I need the small gear that sits on a brushed motor in a toy drone's rotor drive. It meshes with an acetal wheel of 80 teeth, module 0.3, 20°, profile shift −0.3, at 13.95 mm centres.

Call the underside of the wheel's teeth zero. The teeth reach up to 2.4, and the wheel rises by 0.4 in flight. The motor's plain steel shaft, 1.0 mm, comes down from above and ends at 0.2. The motor's mount is at 4.2, and a stop below at −0.8 catches the gear if it creeps down.

The controller limits the motor to about 1.5 mN m. It turns at 31,000 rpm under full load and 46,000 free. There is no lubricant, the motor gets warm, and there's no room for a screw or key. 400,000 a year.

The centre distance leaves 2 x 13.95 / 0.3 − 80 = 13 teeth. That few would be undercut at 20°, so the profile is shifted by +0.3, which also matches the wheel's −0.3 at these centres. The tips are 4.68 mm across.

I mould it in PA6. It runs dry against acetal, and it gives enough to be pressed onto a plain shaft. The bore is 0.96 mm with limits of −0.04 and +0.02, so even the largest is 0.02 tight. The grip carries all the torque, and that is why the bore is the size to gauge. A 0.2 mm chamfer on the upper end leads the shaft in.

The face is 3.6 mm, set from −0.2 to 3.4. If the pinion creeps 0.6 down to its stop while the wheel is at its highest, its top is level with the wheel's and the full 2.4 mm still meshes.

Tooth load is 1.5 / 1.95 = 0.77 N, which is small.

CAD program (FreeCAD, mm):

```python
"""Pinion. Its lower end lies on z = 0, which is 0.2 below the underside of the wheel's teeth."""

import FreeCAD as App
import Part
from FreeCAD import Vector
from math import acos, cos, pi, radians, sin, tan

MODULE = 0.3
PINION_TEETH = 13
SHIFT = 0.3
BACKLASH = 0.11
DEDENDUM = 1.5
MOTOR_SHAFT = 1.0
PINION_FACE = 3.6


def teeth(count, shift, start=0.0):
    """A face of involute teeth, 20 degrees; the first is centred on the angle start."""
    pitch = MODULE * count / 2
    base, root, tip = pitch * cos(radians(20)), pitch + MODULE * (shift - DEDENDUM), pitch + MODULE * (shift + 1)

    def involute(r):
        a = acos(min(base / r, 1))
        return tan(a) - a

    def half(r):
        return (MODULE * (pi / 2 + 2 * shift * tan(radians(20))) - BACKLASH / 2) / (2 * pitch) + involute(pitch) - involute(r)

    def at(r, k, side):
        a = radians(start) + 2 * pi * k / count + side * half(r)
        return Vector(r * cos(a), r * sin(a), 0)

    edges = []
    for k in range(count):
        edges += [
            Part.Arc(at(root, k, -1), at(pitch, k, -1), at(tip, k, -1)).toShape(),
            Part.LineSegment(at(tip, k, -1), at(tip, k, 1)).toShape(),
            Part.Arc(at(tip, k, 1), at(pitch, k, 1), at(root, k, 1)).toShape(),
            Part.LineSegment(at(root, k, 1), at(root, (k + 1) % count, -1)).toShape(),
        ]
    return Part.Face(Part.Wire(edges))


pinion = teeth(PINION_TEETH, SHIFT, 180).extrude(Vector(0, 0, PINION_FACE))
pinion = pinion.cut(Part.makeCylinder((MOTOR_SHAFT - 0.04) / 2, 12, Vector(0, 0, -6)))
bore_edges = [e for e in pinion.Edges if len(e.Vertexes) == 1 and abs(e.CenterOfMass.z - PINION_FACE) < 1e-4]
pinion = pinion.makeChamfer(0.2, bore_edges)

result = pinion
Part.show(result)
```
